When a storage bed is shut, its lifting platforms lie on supports fixed inside the base frame, 16 to a bed and 9600 a year. Each support has a steel boss to sit on, 18 mm in diameter, 20 mm long and tapped M8, welded to an upright face; taking the boss's axis as datum, the platform's 25 mm square tube must come to lie 18 mm above it, its near side 8 mm out from that face at the bed's sides and 12.5 mm at the ends. The top rail's face is flush with the upright's, spans 23 to 43 mm above the axis and has two 4.3 mm holes 14 mm apart at 33 mm; the tube passes it on its way down, so nothing there may stand out more than 6 mm. One support may take 1000 N from a person sitting above it, and it should not clack or scratch paint.

At 9600 a year a moulding pays, and PA6-GF30 is stiff enough yet quiet against painted steel. The shape is a 36 square block, 24 deep, that slips over the boss, so that the steel and not the screw takes the load. At the bed's ends the tube's flat underside, which starts 2.5 in from its near side because of the corner radius, bears on about 7 of its depth: 1000 / (26 x 7) = 5.5 MPa, which PA6-GF30 bears easily.

A solid lump would sink and warp. I core it from behind to 2.5 walls, with a ring round the boss and a cross of 1.6 ribs that carry the top wall down to the ring. The core's mouth is widened for the first 4 mm to clear the boss's weld. A 4 mm front wall takes the head of an M8 screw.

One screw alone would let the block turn, so a tongue 2 thick rises over the rail and takes two blind rivets. With their heads it stands 3.4 proud, inside the 6 allowed. Draft is half a degree.

CAD program (CadQuery, mm):

```python
"""Rest. The block on which the shut platform lies: it sits over a boss, and its tongue is riveted to the top rail."""

import cadquery as cq

RAIL_TOP = 380
TUBE = 20
HIGH_Z = RAIL_TOP - TUBE / 2
M8_CLEAR = 9
BOSS_D, BOSS_L = 18, 20  # tapped stand-offs for hinges and rests
REST, REST_DEPTH, REST_WALL, REST_RIB, REST_DRAFT, TONGUE_W, TONGUE_T = 36, BOSS_L + 4, 2.5, 1.6, 0.5, 30, 2
RIVET_CLEAR = 5
RIVET_PITCH = 14
FRAME = 25
REST_Z = RAIL_TOP - FRAME - REST / 2

size, ring = REST + 0.1, BOSS_D / 2 + 0.3
pocket_profile = (
    cq.Sketch()
    .rect(size - 2 * REST_WALL, size - 2 * REST_WALL)
    .vertices()
    .fillet(2.5)
    .reset()
    .circle(ring + REST_RIB, mode="s")
    .rect(size, REST_RIB, mode="s")
    .rect(REST_RIB, size, mode="s")
    .circle(ring)
)
pocket = (
    cq.Workplane("XY")
    .placeSketch(pocket_profile)
    .extrude(BOSS_L, taper=REST_DRAFT)
    .union(cq.Workplane(obj=cq.Solid.makeCone(ring + 4.5, ring + 4, 4)))  # clears the boss's weld
)
tongue = (
    cq.Workplane("XY", origin=(0, RAIL_TOP - 1 - REST_Z - (FRAME + 4), 0))
    .box(TONGUE_W, FRAME + 4, TONGUE_T, centered=(True, False, False))
    .edges("|Z")
    .fillet(3)
)
rest = (
    cq.Workplane("XY")
    .placeSketch(cq.Sketch().rect(size, size).vertices().fillet(5))
    .extrude(REST_DEPTH, taper=REST_DRAFT)
    .faces(">Z")
    .edges()
    .fillet(2)
    .union(tongue)
    .cut(pocket)
    .pushPoints([(0, 0)])
    .circle(M8_CLEAR / 2)
    .cutThruAll()
    .pushPoints([(x, HIGH_Z - REST_Z) for x in (-RIVET_PITCH / 2, RIVET_PITCH / 2)])
    .circle(RIVET_CLEAR / 2)
    .cutThruAll()
)

result = rest
```
